- Spaces the upper deck of a quadcopter from the nose plate below it, and takes the screws that hold a cover above and an arm's strut below.
- Clear height between deck and plate: 25.5 mm. Both have 3.2 mm holes for the screws.
- One M3 x 10 screw enters each end on the post's axis, after passing 5.5 mm of other parts. Tightened to 0.6 N m, it pulls about 1 kN.
- From the post's axis, a video transmitter's flat side is 2.95 mm away, and a camera cheek's flat side 3.0 mm away, square to it.
- Outdoor use, with mass that counts.
- 600 a year.

The neighbours leave less than 2.95 mm of radius, so the post is 5 mm in diameter: 0.45 mm clear of the transmitter and 0.5 mm of the cheek. A 5.5 mm hexagon bar, with corners 3.18 mm out, would touch one of them at any angle.

I turn it from 6061-T6 bar, 25.5 mm long. With 0.2 mm chamfers the end face bears on 8.6 mm² round a 3.2 mm hole, so a 1 kN screw presses it with 117 MPa, below a yield near 275. Steel would only add mass.

Each screw reaches 10 - 5.5 = 4.5 mm into the post, one and a half diameters, which is enough in aluminium. The threads are 7 mm deep, so a screw clamps before it bottoms. Both ends are alike, and the post can't be fitted upside down.

CAD program (FreeCAD, mm):

```python
"""Nose post."""

import FreeCAD as App
import Part
from FreeCAD import Vector

PLATE, POST, SPACER = 2.5, 20, 3
FLOOR = -PLATE - POST  # top of the craft's main bottom plate, 5.5 above the nose plate's top; heights count from the top of the deck
BELLY = FLOOR - PLATE
NOSE_FLOOR = BELLY - SPACER
POST_D = 5
NOSE_POST_L = -PLATE - NOSE_FLOOR
NOSE_POST_TAP = 7
d = POST_D
length = NOSE_POST_L
thread = 3
core = 2.5
depth = NOSE_POST_TAP

post = Part.makeCylinder(d / 2, length)
post = post.makeChamfer(0.2, [e for e in post.Edges if isinstance(e.Curve, Part.Circle)])
for end, inward in ((Vector(0, 0, length), Vector(0, 0, -1)), (Vector(0, 0, 0), Vector(0, 0, 1))):
    post = post.cut(Part.makeCylinder(thread / 2, depth, end, inward))
    post = post.cut(Part.makeCylinder(core / 2, depth + thread / 2, end, inward))

result = post
Part.show(result)
```
